- Left half of the panel across a pavement robot's back, which also holds its main switch and reset button.
- Datum: robot's middle, ground, and front axle.
- It fills 380 to 565 mm high, from the middle round to a side panel 180 behind the axle. Neighbours' outside: back 488 behind at the bottom and 476 at the top; side 269 out at the bottom, 238 from about 440 up.
- A removable cowl sits above it, with a flange 12 mm deep. Rain must not enter at that seam.
- Main switch, 38 mm across, and reset button, 30 mm, both for 22 mm panel holes, with 29 mm nuts. They stay wired when the cowl is off.
- Frame upright: rear face 360 behind, 190 out, slot for M5.
- A computer inside reaches 467 behind, up to 437 high.
- Load: a hand on the switches.
- One a year.

The panel tapers from a wide ledge into an upright corner, and only one is wanted, so PA12 powder printing suits it. The wall is 3 mm, with flanges 12 mm deep. At the bottom the flange still clears the computer by about 8 mm. The gap is least at the upright flange along the robot's middle, which reaches in to 471 behind and clears the computer's top by 4 mm.

The back is slightly curved, and a switch needs a flat seat. Two round pads of 48 mm stand just proud of the skin, 80 and 140 mm from the middle and 515 mm high. Each is 5 mm thick round a 22.3 mm hole, with a 36 mm recess behind it for the nut.

Behind the cowl's seam an upstand rises 10 mm. It lies 13 mm in from the outside, 1 mm behind the cowl's flange, so water that gets through the joint meets a wall.

Two bosses, at 420 and 540 mm high, reach forward to the upright and hide M5 screws. The side also has a shallow round recess of 10.5 mm.

The part in FreeCAD (millimetres):

```python
"""Left lower back."""

import math
import FreeCAD as App
import Part
from FreeCAD import Vector

X, Y, Z = Vector(1, 0, 0), Vector(0, 1, 0), Vector(0, 0, 1)
CLEAR = {3: 3.4, 4: 4.5, 5: 5.5, 8: 9}  # ISO 273 medium
BAR = 20
HALF = BAR / 2
FRAME_X = 190
MID_Z = 480
REAR_Y = 350
AXLE_Z = 150
PANEL_HOLE = 22.3
MAIN_X, RESET_X, MAIN_Z, MAIN_PAD = 80, 140, 515, 5  # main switch and reset button
WALL, FLANGE, BOSS, BOSS_BORE, BOSS_FLOOR = 3, 12, 15, 10.5, 5
ROOF = 1040
SIDE = 238
BACK = 483
EDGE_R, CROWN_R, BACK_R, BACK_Z = 60, 300, 750, 465
SKIRT_X, SKIRT_Y, SKIRT_R, SKIRT_TOP = 330, 497, 200, 322
LEDGE = [(342, 181), (332, 191), (311, 206), (285, 219), (261, 236), (246, 260), (239, 286), (235, 315)]
SEAM_Y = 180
SEAM_Z = (380, 565)
UPSTAND = 10
CORNER_RECESS, CORNER_RECESS_DEEP = (428, MID_Z), 1.5
BACK_SCREWS = (420, 540)


def block(x0, x1, y0, y1, z0, z1):
    return Part.makeBox(x1 - x0, y1 - y0, z1 - z0, Vector(x0, y0, z0))


def rod(d, at, way, length):
    return Part.makeCylinder(d / 2, length, at, way)


def spline(points):
    curve = Part.BSplineCurve()
    curve.interpolate(points)
    return curve


def inset(points, t):
    points = [Vector(x, r, 0) for x, r in points]
    curve = spline(points)
    ways = [curve.tangent(curve.parameter(p))[0] for p in points]
    return [Vector(p.x - t * way.y, p.y + t * way.x, 0) for p, way in zip(points, ways)]


def hull(t):
    """The upper body: upright sides, and a roof that curves down into the back."""
    centre, rise = BACK - BACK_R, ROOF - CROWN_R - BACK_Z
    crest = centre + math.sqrt((BACK_R - CROWN_R) ** 2 - rise**2)
    turn = math.atan2(rise, crest - centre)
    half = SIDE - t

    def arc(y, z, r, start, end):
        angles = (start, (start + end) / 2, end)
        return Part.Arc(*[Vector(-half, y + r * math.cos(a), z + r * math.sin(a)) for a in angles]).toShape()

    lines = Part.makePolygon([
        Vector(-half, crest, ROOF - t),
        Vector(-half, t, ROOF - t),
        Vector(-half, t, 0),
        Vector(-half, BACK - t, 0),
        Vector(-half, BACK - t, BACK_Z),
    ])
    profile = Part.Wire([
        arc(centre, BACK_Z, BACK_R - t, 0, turn),
        arc(crest, ROOF - CROWN_R, CROWN_R - t, turn, math.pi / 2),
        *lines.Edges,
    ])
    body = Part.Face(profile).extrude(X * (2 * half))
    ahead = lambda edge: all(abs(v.Y - t) < 0.01 for v in edge.Vertexes)
    edges = [e for e in body.Edges if abs(e.CenterOfMass.x) > 1 and e.CenterOfMass.z > 1 and not ahead(e)]
    return body.makeFillet(EDGE_R - t, edges)


def ledge_line(t):
    points = inset(LEDGE, t)
    slope = spline(points)
    start = slope.parameter(points[2])
    lead = Part.BSplineCurve()
    lead.interpolate(
        Points=[Vector(SKIRT_X - t, SKIRT_TOP - AXLE_Z, 0), slope.value(start)],
        Tangents=[Y, slope.tangent(start)[0]],
        TangentFlags=[True, True],
    )
    return Part.Wire([lead.toShape(), slope.toShape(start, slope.LastParameter)])


def rounded(x, back, r, z):
    """A section across the body, with its two rear corners rounded."""
    k = r * (1 - math.sqrt(0.5))
    a, b = Vector(x, 100, z), Vector(x, back - r, z)
    c, d = Vector(x - r, back, z), Vector(r - x, back, z)
    e, f = Vector(-x, back - r, z), Vector(-x, 100, z)
    return Part.Wire([
        Part.LineSegment(a, b).toShape(),
        Part.Arc(b, Vector(x - k, back - k, z), c).toShape(),
        Part.LineSegment(c, d).toShape(),
        Part.Arc(d, Vector(k - x, back - k, z), e).toShape(),
        Part.LineSegment(e, f).toShape(),
        Part.LineSegment(f, a).toShape(),
    ])


def tail(t):
    """Behind the seam the ledge narrows round the corner and runs out into the back."""
    sections = []
    for point, outer in zip(ledge_line(t).discretize(Number=16), ledge_line(0).discretize(Number=16)):
        share = (SKIRT_X - outer.x) / (SKIRT_X - SIDE)
        back = SKIRT_Y + (BACK - SKIRT_Y) * share - t - 24 * max(share - 0.9, 0)
        radius = SKIRT_R + (EDGE_R - SKIRT_R) * share - t
        sections.append(rounded(point.x, back, radius, AXLE_Z + point.y))
    return Part.makeLoft(sections, True, False, False, 8).fuse(hull(t))


def segment(box, screws):
    """A wall with a flange along every edge. screws: (point on the frame, way out)."""
    grown = lambda t: block(*[v + (t if k % 2 else -t) for k, v in enumerate(box)])
    bosses = [rod(BOSS, at, way, 200) for at, way in screws]
    room = tail(WALL).common(grown(-WALL)).cut(bosses)
    core = tail(FLANGE).common(grown(2)).cut(bosses)
    part = tail(0).common(grown(0)).cut(room).cut(core)
    for at, way in screws:
        part = part.cut(rod(CLEAR[5], at, way, BOSS_FLOOR))
        part = part.cut(rod(BOSS_BORE, at + way * BOSS_FLOOR, way, 200))
    return max(part.Solids, key=lambda solid: solid.Volume)


MAIN_FACE = BACK + 1


def panel_pad(part, x):
    """A flat pad for a 22 mm switch or socket"""
    pad = Vector(x, MAIN_FACE, MAIN_Z)
    part = part.fuse(rod(48, pad, -Y, 9))
    part = part.cut(rod(36, pad - Y * MAIN_PAD, -Y, 9))
    return part.cut(rod(PANEL_HOLE, pad, -Y, MAIN_PAD))


def lower_back():
    """It stays on the frame with its wiring; an upstand behind the cowl's seam turns rain back."""
    inside = hull(FLANGE + WALL + 1)
    band = lambda t, top: hull(t).common(block(0, SIDE, SEAM_Y, 600, SEAM_Z[1] - WALL, top)).cut(inside)
    screws = [(Vector(FRAME_X, REAR_Y + HALF, z), Y) for z in BACK_SCREWS]
    part = segment((0, 400, SEAM_Y, 600, *SEAM_Z), screws)
    part = part.fuse(band(FLANGE - 1, SEAM_Z[1])).removeSplitter()
    part = part.fuse(band(FLANGE + 1, SEAM_Z[1] + UPSTAND)).removeSplitter()
    part = panel_pad(part, MAIN_X)
    return part.cut(rod(BOSS_BORE, Vector(SIDE + 1, *CORNER_RECESS), -X, 1 + CORNER_RECESS_DEEP))


result = panel_pad(lower_back(), RESET_X).removeSplitter()
Part.show(result)
```
